A depth camera sits behind a window in the nose of an outdoor sweeping robot and looks 20 degrees down; this part must close the gap between them and keep stray light and dirt out of the body. The window is 122 × 70 mm with 16 mm corners; the camera's face, 90 × 28 mm, is centred about 42 mm behind the window and 16 mm above its middle. Fixing is from above, through a steel roof that lies on the camera and tilts with it, by two M4 screws 53 mm each side of centre and 13 mm behind the camera's face. There is no load beyond its own weight and a cleaning cloth, and 300 are needed a year.

The part is a funnel between two openings that aren't parallel, with fixing arms at a third angle. A mould would need slides for that, so at 300 a year I print it in nylon powder.

The front rim measures 120.8 × 68.8 mm, which leaves 0.6 mm all round in the window. From there the funnel narrows to a clear throat of 84 × 24 mm, tilted square to the camera and 1 mm in front of it. The wall is about 2 mm at the rim and 2.5 mm at the throat.

Two arms run back beside the camera and end flat against the tilted roof. Each has a 5 mm hole, 10 mm deep, for a melted-in M4 insert, because screws cut straight into nylon wear out after a few camera changes.

The part in CadQuery (millimetres):

```python
"""Camera bezel. x runs across, y to the robot's rear, z up; the origin lies on the floor under the rear axle, so the middle of the front rim is at (0, -1044, 628)."""

import cadquery as cq

WINDOW, WINDOW_Z = (122, 70), 628
CAMERA_AT = (0, -994, 662)
CAMERA_TILT = 20
BEZEL_Y = -1044
SIDES = (1, -1)


def centred(length, width, r):
    return cq.Sketch().rect(length, width).vertices().fillet(r)


CAMERA = cq.Plane.named("XY", CAMERA_AT).rotated((CAMERA_TILT, 0, 0))  # the underside of the steel roof
BEZEL_SCREWS = [(s * 53, 0) for s in SIDES]

wide, high = WINDOW
mouth = cq.Plane.named("XZ", (0, BEZEL_Y, WINDOW_Z))
throat = cq.Plane(CAMERA.toWorldCoords((0, -14, -15)), xDir=(1, 0, 0), normal=-CAMERA.yDir)
to_throat = mouth.location.inverse * throat.location

rim = centred(wide - 1.2, high - 1.2, 15.4)
bezel = cq.Workplane(mouth).placeSketch(rim).extrude(-2)
funnel = (
    cq.Workplane(mouth)
    .placeSketch(
        rim.moved(cq.Location(cq.Vector(0, 0, -2))),
        centred(89, 29, 8).moved(to_throat),
    )
    .loft()
)
bezel = bezel.union(funnel)

# arms beside the camera
for s in SIDES:
    arm = (
        cq.Workplane(CAMERA)
        .polyline([(s * 46, 7), (s * 59, 7), (s * 59, -16), (s * 50, -34), (s * 40, -15), (s * 46, -15)])
        .close()
        .extrude(-14)
    )
    bezel = bezel.union(arm)

bezel = bezel.cut(cq.Workplane(CAMERA).pushPoints(BEZEL_SCREWS).circle(5 / 2).extrude(-10))

opening = (
    cq.Workplane(mouth)
    .placeSketch(
        centred(wide - 5, high - 5, 13.5),
        centred(84, 24, 6).moved(to_throat),
    )
    .loft()
)

result = bezel.cut(opening)
```
